This is the fixed part of a drone's sloping right tail, ahead of its control surface. Measure u along the hinge from the surface's lower end, and distances ahead of the hinge.

The panel fills u 90 to 470, between a root and a top piece that continue its section. That is a symmetrical aerofoil, 13% thick, reaching 164 ahead of the hinge at the lower end and 152 at the upper, and 64 behind it. The hinge rakes back 4 degrees; the panel's ends lie along the line of flight.

A carbon spar of 12 runs 106 ahead and takes the bending. The surface has a round nose of radius 9.2 and turns on a 3 mm rod, which needs a support at u 270.

A 40 x 20 servo sits on a removable cover, 72 x 62, in the inner face: u 169 to 241, 21 to 83 ahead. Its 3 mm horn is at u 226, and its lead arrives from below, 60 ahead. Air load is about 60 N, a stalled servo pushes 88 N.

The spar does the heavy work, so the panel has to hold the aerofoil, the servo and the hinge. I print it as a hollow shell in PA12, 1 thick, and paint it.

Two ribs of 1.6 and end walls of 2 divide it, all bored 12.2 for the spar's bond. One rib stands close to the hinge support. A hole of 14 in the lower end wall, 60 ahead of the hinge, passes the servo's lead; those in the ribs and the upper wall let the loose powder out.

The rear edge is a hollow of radius 10 that leaves 0.8 round the surface's nose. From it a lug 3 thick reaches out at u 270, bored 3.5 so that it steadies the rod without binding.

The servo's opening has 0.4 of gap round the cover, and the skin round it is thickened. Four corner lugs take the cover's tapping screws. A notch 6 wide lets the horn swing.

The outer face is smooth, with no pad on it: nothing is mounted there, and a pad even 0.6 proud would put a step in the aerofoil.

The part in build123d (millimetres):

```python
"""Right tail panel, built as the left one and mirrored at the end.

x = 0 is the axis of the boom under the root, and the finished panel runs up the slope towards -x; y is forward, z out of the outer face.
The hinge's datum, u = 0, lies at x = -31.2, y = -1186.2. In the frame RUDDER, before mirroring, x is u and y the distance ahead of the hinge.
"""

import functools
import math
from build123d import *

FIT = 0.2  # on a bonded tube in its hole
TAPPING_PILOT = 2.3
CUTTER_R = 1.5  # corners of the horn's notch
LIP = 5
WEB_Y = 11  # rear web ahead of the hinge
HINGE_ROD = 3
HINGE_PLAY = 0.25
LUG_T = 3
LUG_R = 5.5
SHELL = 1
ARM_T = 3
SERVO_W = 20
BAY_U, BAY_Y, BAY_LUG, BAY_GAP = (-57, 15), (21, 83), 12, 0.4  # servo opening, from horn and hinge
TAIL_THICK, TAIL_EDGE = 0.13, 0.6
RUDDER_S, PANEL_S = (30, 500), (121, 500)  # up the slope from the boom's axis; the panel fits the printer
TAIL_ROOT_EDGES, TAIL_TOP_EDGES = (-1016, -1248), (-1068, -1284)
RUDDER_CHORD = 64
RUDDER_NOSE = 9.2
RUDDER_HORN = 226
TAIL_SPAR = 12
TAIL_SPAR_Y = 106
RUDDER_LUG = 270
TAIL_LEAD_Y, TAIL_LEAD_D = 60, 11  # cable way ahead of the hinge
CUT = Mode.SUBTRACT
X = Vector(1, 0, 0)
Z = Vector(0, 0, 1)


def block(xs, ys, zs, mode=Mode.ADD):
    """A box between two x, two y and two z."""
    add(brick(xs, ys, zs), mode=mode)


def brick(xs, ys, zs):
    return Solid.make_box(*(abs(b - a) for a, b in (xs, ys, zs)), Plane((min(xs), min(ys), min(zs))))


def peg(d, start, way, length):
    return Solid.make_cylinder(d / 2, length, Plane(Vector(start), z_dir=Vector(way)))


def bore(d, start, way, length):
    add(peg(d, start, way, length), mode=CUT)


def sin(a):
    return math.sin(math.radians(a))


def cos(a):
    return math.cos(math.radians(a))


def steps(a, b, count):
    return [a + (b - a) * k / count for k in range(count + 1)]


def curve(points, ways=None):
    return Edge.make_spline([Vector(p) for p in points], ways, parameters=list(range(len(points))), scale=False)


def closed(*edges):
    """A wire of these edges, with straight lines from the end of each to the start of the next."""
    chain = []
    for edge, following in zip(edges, edges[1:] + edges[:1]):
        chain.append(edge)
        if (edge @ 1 - following @ 0).length > 1e-6:
            chain.append(Edge.make_line(edge @ 1, following @ 0))
    return Wire(chain)


def ordinate(s, side, thick, camber):
    half = 5 * thick * (0.2969 * math.sqrt(s) - 0.126 * s - 0.3516 * s ** 2 + 0.2843 * s ** 3 - 0.1036 * s ** 4)
    return 4 * camber * s * (1 - s) + side * half


def foil(edges, side, grow, thick, camber, end=None, count=14):
    """(y, z) from the nose to the trailing edge, or to y = end, on the upper (1) or lower (-1) face, grown along its normal."""
    nose, chord = edges[0], edges[0] - edges[1]
    last = 1 if end is None else (nose - end) / chord
    points = [(nose + grow, 0)]
    for angle in steps(0, 90, count)[1:]:
        s = last * (1 - cos(angle))
        slope = (ordinate(s + 1e-5, side, thick, camber) - ordinate(s - 1e-5, side, thick, camber)) / 2e-5
        out = side * grow / math.hypot(1, slope)
        points.append((nose - s * chord + out * slope, ordinate(s, side, thick, camber) * chord + out))
    return points


def foil_wire(x, edges, grow, thick, camber, end=None):
    upper, lower = (foil(edges, side, grow, thick, camber, end) for side in (1, -1))
    return closed(curve([(x, y, z) for y, z in upper[::-1] + lower[1:]]))


def rounded(xs, ys, radius):
    """A flat face between two x and two y, with round corners."""
    face = Face(Wire.make_polygon([(xs[0], ys[0]), (xs[1], ys[0]), (xs[1], ys[1]), (xs[0], ys[1])] if (xs[1] - xs[0]) * (ys[1] - ys[0]) > 0 else [(xs[0], ys[0]), (xs[0], ys[1]), (xs[1], ys[1]), (xs[1], ys[0])]))
    return face.fillet_2d(radius, face.vertices()) if radius else face


def about(centre, size):
    return centre - size / 2, centre + size / 2


def between(a, b, share):
    return tuple(p + (q - p) * share for p, q in zip(a, b))


def servo_opening(horn, grow=0.0, radius=4):
    return rounded((horn + BAY_U[0] - grow, horn + BAY_U[1] + grow), (BAY_Y[0] - grow, BAY_Y[1] + grow), radius + grow)


def horn_notch(horn):
    return rounded(about(horn, ARM_T + 3), (0, WEB_Y), CUTTER_R)


def cover_screws(horn):
    return [(horn + u, y) for u in (BAY_U[0] + BAY_LUG / 2, BAY_U[1] - BAY_LUG / 2) for y in (BAY_Y[0] + BAY_LUG / 2, BAY_Y[1] - BAY_LUG / 2)]


def knuckle(play):
    """An eye for the hinge rod, on a neck that reaches forward to the web."""
    with BuildSketch() as outline:
        Circle(LUG_R)
        add(rounded((0, WEB_Y), about(0, 2 * LUG_R), 0))
        Circle((HINGE_ROD + play) / 2, mode=CUT)
    return outline.face()


def cover_lugs(horn):
    """Four corner lugs over a servo opening, which the cover's screws go into."""
    middle = (horn + sum(BAY_U) / 2, sum(BAY_Y) / 2)
    with BuildPart() as lugs:
        for u, y in cover_screws(horn):
            du, dy = (math.copysign(1, a - b) for a, b in zip((u, y), middle))
            block((u - du * 4.5, u + du * (BAY_LUG / 2 + 4)), (y - dy * 5, y + dy * (BAY_LUG / 2 + 2)), (-SERVO_W / 2, -1))
            bore(TAPPING_PILOT, (u, y, -SERVO_W / 2), Z, 9)
    return lugs.part


TAIL_SWEEP = math.degrees(math.atan2(TAIL_ROOT_EDGES[1] - TAIL_TOP_EDGES[1], PANEL_S[1]))
RUDDER_GAP = 1.2
RUDDER_L = (RUDDER_S[1] - RUDDER_S[0] - 2 * RUDDER_GAP) / cos(TAIL_SWEEP)
COVE_D, BEHIND_ROOM = 2 * RUDDER_NOSE + 1.6, RUDDER_CHORD + RUDDER_NOSE + 2.5


def tail_edges(s):
    return between(TAIL_ROOT_EDGES, TAIL_TOP_EDGES, s / PANEL_S[1])


RUDDER = Plane((RUDDER_S[0] + RUDDER_GAP, tail_edges(RUDDER_S[0] + RUDDER_GAP)[1] + RUDDER_CHORD, 0), x_dir=(cos(TAIL_SWEEP), -sin(TAIL_SWEEP), 0), z_dir=Z)  # x along the hinge


def tail_section(s, inset=0.0, end=None):
    """The section at s; end cuts it off so far ahead of the trailing edge."""
    return foil_wire(s, tail_edges(s), TAIL_EDGE - inset, TAIL_THICK, 0, end and tail_edges(s)[1] + end)


def tail_body(s0, s1, inset=0.0, end=None):
    return Solid.make_loft([tail_section(s, inset, end) for s in (s0, s1)])


def along_hinge(d, y, u0, u1):
    return RUDDER * peg(d, (u0, y, 0), X, u1 - u0)


@functools.cache
def make_left_tail_panel():
    s0, s1 = PANEL_S
    ribs = (s0, 302, 400, s1)
    horn = RUDDER_HORN
    with BuildPart() as panel:
        add(tail_body(s0, s1, 0, RUDDER_CHORD + LIP))
        for a, b in zip(ribs, ribs[1:]):
            add(tail_body(a + (2 if a == s0 else 0.8), b - (2 if b == s1 else 0.8), SHELL, BEHIND_ROOM), mode=CUT)
        add(RUDDER * Solid.extrude(Plane.XY.offset(-4) * servo_opening(horn, 3), -Z * 15) & tail_body(s0, s1, SHELL / 2, RUDDER_CHORD))
        add(RUDDER * Solid.extrude(servo_opening(horn, BAY_GAP), -Z * 20), mode=CUT)
        add(RUDDER * Solid.extrude(horn_notch(horn), -Z * 20), mode=CUT)
        add(RUDDER * cover_lugs(horn))
        add(along_hinge(COVE_D, 0, 0, RUDDER_L + 10), mode=CUT)
        add(RUDDER * Solid.extrude(Plane.YZ.offset(RUDDER_LUG - LUG_T / 2) * knuckle(2 * HINGE_PLAY), X * LUG_T))
        add(along_hinge(TAIL_SPAR + FIT, TAIL_SPAR_Y, 0, RUDDER_L + 20), mode=CUT)
        add(along_hinge(TAIL_LEAD_D + 3, TAIL_LEAD_Y, 0, horn + BAY_U[0] - 12), mode=CUT)
        add(along_hinge(TAIL_LEAD_D + 3, TAIL_LEAD_Y, horn + BAY_U[1] + 12, RUDDER_L + 20), mode=CUT)  # lets the powder out
    return panel.part


shape = make_left_tail_panel()

with BuildPart() as part:
    add(shape.mirror(Plane.YZ))

result = part.part
```
